The drive of a welding carriage ends in a worm gear that turns the rear axle at 7 rpm with 10 N m, 13 at peak, and must hold the carriage at rest; 400 wheels a year. The worm is hardened, polished steel: single start, right-handed, module 1.5, pressure angle 20 degrees, 18 mm pitch diameter and 21 outside, with its axis 24.05 mm from the axle's and square to it. The reduction is 20 to 1. The axle is 15 mm, with a 5 x 5 x 16 key, and circlips hold the wheel's hub 18 mm apart, centred on the worm. Around it is a bore of 35 mm, half filled with soft grease.

One start and 20 to 1 mean 20 teeth. Their force is 10 N m / 15.05 mm, about 665 N, sliding the whole time, so the wheel is phosphor bronze against the steel worm. It is also the one of the pair that should wear.

A straight-cut wheel would touch the worm at points. This one is throated: a hob of the worm's size is fed in radially, and the flanks wrap round the worm and meet it along lines. The blank is turned to 34 mm, which leaves 0.5 mm to the bore, with a throat of 7.5 mm radius in its rim. Roughing the gaps straight across first, 0.4 mm short of depth and with a cutter 0.25 mm thinner on each side, leaves the hob 0.4 mm a flank at the middle of the face.

The face is 12 mm. The hub is longer, 18 mm, to fill the space between the circlips and cover the key. At 24 mm across it keeps 2.2 mm of bronze above the broached keyway.

CAD program (FreeCAD, mm):

```python
"""Worm wheel."""

import math
import FreeCAD as App
import Part
from FreeCAD import Vector

LEAD_IN = 0.5
GEAR_KEY = (5, 16, 3, 2.3)
AXLE_D = 15
MODULE, WORM_D, WHEEL_TEETH, PRESSURE, BACKLASH = 1.5, 18, 20, 20, 0.06  # 10 N m: 665 N on the teeth, about 400 MPa of mean pressure on the flanks
HELIX = math.degrees(math.asin(MODULE / WORM_D))  # 4.8 degrees: it holds the carriage at rest
GEAR_D = WHEEL_TEETH * MODULE / math.cos(math.radians(HELIX))
CENTRES = (GEAR_D + WORM_D) / 2
GEAR_OD, GEAR_FACE, GEAR_HUB = 34, 12, (24, 18)
ROUGH_SHIFT, ROUGH_STOCK = 0.4, 0.25  # the wheel is roughed straight across, this short of depth and with a cutter this much thinner on each side
Z_AXIS = Vector(0, 0, 1)


def cos(degrees):
    return math.cos(math.radians(degrees))


def tan(degrees):
    return math.tan(math.radians(degrees))


def keyway(key, d, z0, z1):
    return Part.makeBox(d / 2 + key[3], key[0], z1 - z0, Vector(0, -key[0] / 2, z0))


HOB_R, THROAT_R, GEAR_BORE = WORM_D / 2 + 1.25 * MODULE, WORM_D / 2 - MODULE, AXLE_D + 0.02  # the hob has the worm's size


def throat_shift(z):
    """How far the teeth stand out at z from the wheel's middle, as they wrap round the worm."""
    return HOB_R - math.sqrt(HOB_R ** 2 - z ** 2)


def spline(points):
    curve = Part.BSplineCurve()
    curve.interpolate(points)
    return curve.toShape()


def tooth_gap(z, shift, stock=0):
    """The involute gap next to the tooth on +x, at z from the wheel's middle. The helix is right-handed."""
    base, root, rim = GEAR_D / 2 * cos(PRESSURE), CENTRES - HOB_R + shift, GEAR_OD / 2 + 0.3

    def involute(r):
        a = math.acos(min(base / r, 1))
        return math.degrees(math.tan(a) - a)

    def half(r):
        return 90 / WHEEL_TEETH + math.degrees((BACKLASH - 2 * stock - 2 * shift * tan(PRESSURE)) / GEAR_D) - involute(GEAR_D / 2) + involute(r)

    middle = 180 / WHEEL_TEETH + math.degrees(z * tan(HELIX) / (GEAR_D / 2))
    flanks = []
    for side in (-1, 1):
        flank = []
        for k in range(6):
            r = root + (rim - root) * k / 5
            angle = math.radians(middle + side * half(r))
            flank.append(Vector(r * math.cos(angle), r * math.sin(angle), z))
        flanks.append(flank)
    return Part.Wire([
        spline(flanks[0]),
        Part.LineSegment(flanks[0][-1], flanks[1][-1]).toShape(),
        spline(flanks[1][::-1]),
        Part.LineSegment(flanks[1][0], flanks[0][0]).toShape(),
    ])


def worm_wheel_blank():
    hub, face = GEAR_HUB[1] / 2, GEAR_FACE / 2
    bore_r, hub_r, rim_r = GEAR_BORE / 2, GEAR_HUB[0] / 2, GEAR_OD / 2
    throat = math.sqrt(THROAT_R ** 2 - (CENTRES - rim_r) ** 2)
    upper = [
        (rim_r, throat),
        (rim_r, face - LEAD_IN),
        (rim_r - LEAD_IN, face),
        (hub_r, face),
        (hub_r, hub - LEAD_IN),
        (hub_r - LEAD_IN, hub),
        (bore_r + LEAD_IN, hub),
        (bore_r, hub - LEAD_IN),
    ]
    points = [Vector(r, 0, z) for r, z in upper] + [Vector(r, 0, -z) for r, z in reversed(upper)]
    arc = Part.Arc(points[-1], Vector(CENTRES - THROAT_R, 0, 0), points[0])
    profile = Part.Face(Part.Wire(Part.makePolygon(points).Edges + [arc.toShape()]))
    # the seam lies in a tooth gap and in the keyway
    return profile.revolve(Vector(0, 0, 0), Z_AXIS, 360).rotated(Vector(0, 0, 0), Z_AXIS, 180 / WHEEL_TEETH)


heights = [k * (GEAR_FACE + 0.5) / 6 for k in range(-3, 4)]
rough = Part.makeLoft([tooth_gap(z, ROUGH_SHIFT, ROUGH_STOCK) for z in heights[::3]], True, False, False, 8)
finish = Part.makeLoft([tooth_gap(z, throat_shift(z)) for z in heights], True, False, False, 8)
gap = rough.fuse(finish)

# throated: the flanks wrap round the worm over 9.5 of the face, and meet it along lines
wheel = worm_wheel_blank()
wheel = wheel.cut([gap.rotated(Vector(0, 0, 0), Z_AXIS, k * 360 / WHEEL_TEETH) for k in range(WHEEL_TEETH)])
wheel = wheel.cut(keyway(GEAR_KEY, AXLE_D, -GEAR_HUB[1] / 2, GEAR_HUB[1] / 2))

result = wheel
Part.show(result)
```
